An operator lowers a welded-tube chair frame into a jig, often without looking closely. Beside each of the chair's two side tubes we want a guide that steers the tube into its V seats.
- Tube: 22 mm diameter. When seated, its centre is 32.5 mm above the top of the jig's frame, on which the guide stands.
- That frame is a flat steel tube, 100 mm wide; it begins 4 mm inboard of the chair tube's centre and runs outward.
- The V seats catch a tube that is up to 10 mm off.
- Along the tube, 174 mm is free between a clamp and the next seat's arm, except that the 10 mm plate of this arm runs under the last 96 mm of it, out to 12 mm from the tube's centre.
- The chair must lift out again after welding, when it has warped a little.
- Knocks and spatter every few minutes. 1,600 a year.

A guide that gets hit all day should be a lump, so I use a solid block of 20 mm S235, cut by laser and welded to the jig's frame on the outer side of the tube.

It is 38 mm high, which brings its top 5.5 mm above the centre of the seated tube. The bevel on the edge toward the tube runs down to 30 mm and lets go of the tube about 4 mm off centre, well within the V's catch. A much taller block would get in the way of the hand.

The block stands 12 mm from the tube's centre, and the foot of the bevel lies 2.5 mm below that centre, so 1.3 mm stays free beside a seated tube. The V does the locating, and a slightly warped chair still comes out. At 110 mm long the block also turns a tube that arrives askew into line, and it leaves room for the clamp and the seat's arm. The four corners at its ends are rounded to 2 mm, so they do not scrape the chair. Square long top edges would scrape both chair and hand; the bevels leave only blunt ones there, and a file breaks the bevels' ends.

A square block of this size hardly steers. A tube more than 12 mm too far out lands on its flat top and stays there, and the V seats alone catch 10 mm, so such a block adds 2 mm at most. Both long top edges therefore have a bevel of 8 mm at 45 degrees, milled after the laser cut, which leaves 4 mm of flat top. A tube up to about 17 mm out slides down into the V. Only the bevel toward the tube steers; with the second one the block needs no turning for the other side of the jig, and the welder can't set it the wrong way round.

The part in CadQuery (millimetres):

```python
"""Jig block. It leads a chair's side tube down into its seats.

Drawn lying on its side: x runs along the tube, y up from the top of the jig's frame, z across the tube.
"""

import cadquery as cq

BLOCK_T = 20
BEVEL = 8  # at 45 degrees, milled on both long top edges: one steers the tube, whichever way round the block is welded on
t = BLOCK_T

outline = cq.Workplane("XY").box(110, 38, t, centered=(True, False, False)).edges("|Z").fillet(2)
bevelled = (
    cq.Workplane("YZ")
    .polyline([(0, 0), (38 - BEVEL, 0), (38, BEVEL), (38, t - BEVEL), (38 - BEVEL, t), (0, t)])
    .close()
    .extrude(60, both=True)
)
piece = outline.intersect(bevelled)

result = piece
```
